A hardwired towel rail hangs partly from this plate, which also hides the wall box behind it. Positions are from the plate's centre, x to the right and y up, seen from the room.

- Wall box: 51 x 102 mm, with 6-32 countersunk screws at (0, ±41.65).
- A collar 19 mm across passes through the centre, carrying the supply lead and one of the rail's standoffs.
- Behind the plate, the collar's strap, 22 mm wide and 54 mm high, is held by M4 screws at (0, ±21).
- An M3 earth screw is needed, with a ring lug behind the plate: 5.7 mm across, pointing down, its sleeve 4.3 mm wide.
- The rail's 38 mm wide upright stands in front, centred on x = 0, and should hide every screw.
- Carries 130 N downward from the collar.
- Damp air; metal within reach.
- 10,000 a year.

Because it carries the rail as well as hiding a box, the plate is steel, not plastic: stainless 304, 1.9 mm thick, stamped in a progressive die and powder coated, with the earth point left bare.

It measures 68 x 104 mm. That overlaps the box by 8.5 mm at each side but only 1 mm at top and bottom, so its edge has to be caulked.

The box holes are 4 mm, countersunk to 6.5 mm. The countersink is 1.25 mm deep and leaves a 0.65 mm land, so the screw does not bear on a knife edge. The centre hole is 19.5 mm, 0.25 mm a side over the collar. The strap's holes are 4.5 mm.

The earth hole, 3.4 mm, is at (14, 27). There the lug's sleeve passes 0.85 mm clear of the strap's edge, and the screw is still hidden behind the upright, which reaches x = 19.

CAD program (FreeCAD, mm):

```python
"""Cover plate."""

import FreeCAD as App
import Part
from FreeCAD import Vector

SPOOL_D = 19
CLEAR = {2.9: 3.2, 3: 3.4, 4: 4.5}  # clearance holes by screw size
PLATE_W, PLATE_H, PLATE_T, PLATE_R = 68, 104, 1.9, 2
BOX_PITCH, BOX_HOLE, BOX_SINK = 83.3, 4, 6.5
COLLAR_HOLE = SPOOL_D + 0.5
STRAP_PITCH = 42
PLATE_EARTH = (14, 27)


def hole(x, y, d):
    return Part.makeCylinder(d / 2, PLATE_T + 2, Vector(x, y, -1))


plate = Part.makeBox(PLATE_W, PLATE_H, PLATE_T, Vector(-PLATE_W / 2, -PLATE_H / 2, 0))
corners = [e for e in plate.Edges if e.BoundBox.ZLength > PLATE_T / 2]
plate = plate.makeFillet(PLATE_R, corners)

holes = [hole(0, 0, COLLAR_HOLE), hole(*PLATE_EARTH, CLEAR[3])]
sink_depth = (BOX_SINK - BOX_HOLE) / 2  # 90 degree countersink
for side in (-1, 1):
    holes.append(hole(0, side * STRAP_PITCH / 2, CLEAR[4]))
    y = side * BOX_PITCH / 2
    holes.append(hole(0, y, BOX_HOLE))
    holes.append(
        Part.makeCone(BOX_HOLE / 2, BOX_SINK / 2, sink_depth, Vector(0, y, PLATE_T - sink_depth))
    )

result = plate.cut(holes).removeSplitter()
Part.show(result)
```
